Four of these hold a dosing pump together, so 96 a year. The pump is opened by hand for washing, from above, and the rods stay in place.

Heights from the top face of the shelf that carries the pump: the shelf is 7.94 mm thick, with an M6 thread through it, and an M6 nut locks against its underside. The pump's lid ends at 287 mm. On it go a 1.6 mm washer and an M6 wing nut 7.8 mm high. On the way up, the rod passes a 7.5 mm hole in the lower block and a 6.6 mm hole in the lid.

The air cylinder on the lid pulls with up to 1,960 N, shared by the four. Hot syrup and wash water run over them.

Each rod's share of the pull is 1,960 / 4 = 490 N. A wing nut turned with about 1 N m already pulls some 800 N, so the joint stays shut under pressure. Both together are at most 1,290 N. On M6's 20.1 mm² that is 64 MPa, so 304 stainless, which yields at about 200 MPa, has plenty in hand and stands the washing.

The rod is 314 mm of 6 mm bright bar. It begins 16 mm below the shelf's top, which covers shelf and lock nut and leaves about 3 mm showing. It ends 298 mm above, 1.6 mm beyond the wing nut.

Only the last 20 mm at each end are threaded. The lower thread fills shelf and nut; the upper one starts 9 mm below the lid's top, so the wing nut can follow down. Between them the rod is smooth, so syrup wipes off. Both ends have a 0.5 mm chamfer to start the nuts.

CAD program (FreeCAD, mm):

```python
"""Tie rod. z = 0 is its lower end, 16 mm below the shelf's top face; TIE_LOW and TIE_TOP are heights above the bench top."""

import FreeCAD as App
import Part
from FreeCAD import Vector

TIE_LOW = 331
TIE_TOP = 645
M6 = (6, 1)

rod = Part.makeCylinder(M6[0] / 2, TIE_TOP - TIE_LOW)
rod = rod.makeChamfer(0.5, [e for e in rod.Edges if isinstance(e.Curve, Part.Circle)])

result = rod
Part.show(result)
```
